- Outer ring of a motor's rotor. It carries the magnets and closes their magnetic circuit.
- Datum: the arm's top face, z = 0.
- Fourteen arc magnets, 1 g each and 1.5 mm thick, lie inside it from z = 10.5 to 25.5. Their outer radius is 17.28 mm, and each is 5.8 mm wide at its inner face, where the field is about 1 T.
- An aluminium cap enters from above with a 34.68 mm h7 spigot, from z = 25.5 to a shoulder at 27.5. It must stay tight at -10 °C.
- The stator's coils end at z = 8.5. Leads pass out below, up to z = 6.
- Speed: 14,000 rpm.
- Open to the air: dry weather, with dew at times.
- 8,000 a year.

Half of each magnet's flux turns sideways through the wall. With 2.9 mm of magnet at 1 T and a wall of 1.6 mm, the steel works at about 1.8 T, close to saturation. A thinner wall would leak field, and a thicker one only adds spinning mass. That sets the outside at 37.8 mm.

Mild steel S235 is cheap and magnetic enough. At 14,000 rpm each magnet presses outward with about 35 N, and spinning adds less than 10 MPa of hoop stress.

The bore is 34.6 mm H7. The spigot is then 0.03 to 0.08 mm tight, and cooling to -10 °C takes about 0.01 mm of that. The same bore leaves 0.02 mm of glue behind the magnets. It is turned in one chucking with the outside, so that the ring runs true.

The ring reaches down to z = 8, past the coils' ends and clear of the leads. Small chamfers lead the cap and magnets in. Paint keeps rust off the outside and the lower end. The bore and the top end are masked: even 0.02 mm of paint would fill the glue's gap behind the magnets and make the spigot 0.04 mm tighter. Once the magnets are in, a thin coat of epoxy covers the steel left bare between and below them.

CAD program (build123d, mm):

```python
"""Flux ring. The cap is pressed into its top; the magnets slide in from below."""

from build123d import *

BELL_D, RING_BORE, RING_Z, RING_TOP = 37.8, 34.6, 8, 27.5


def outline(points, radius=0):
    """A face with these corners, rounded."""
    area = sum(a[0] * b[1] - b[0] * a[1] for a, b in zip(points, [*points[1:], points[0]]))
    with BuildSketch() as face:
        Polygon(*(points if area > 0 else points[::-1]), align=None)
        if radius:
            fillet(face.vertices(), radius)
    return face.sketch


def lathe_section(points):
    """The half section (radius, z) of a round piece."""
    return Plane.XZ * outline(points)


outer, bore = BELL_D / 2, RING_BORE / 2
section = [(bore + 0.3, RING_Z), (outer - 0.5, RING_Z), (outer, RING_Z + 0.5), (outer, RING_TOP), (bore + 0.3, RING_TOP), (bore, RING_TOP - 0.3), (bore, RING_Z + 0.3)]
with BuildPart() as ring:
    revolve(lathe_section(section), Axis.Z)

result = ring.part
```
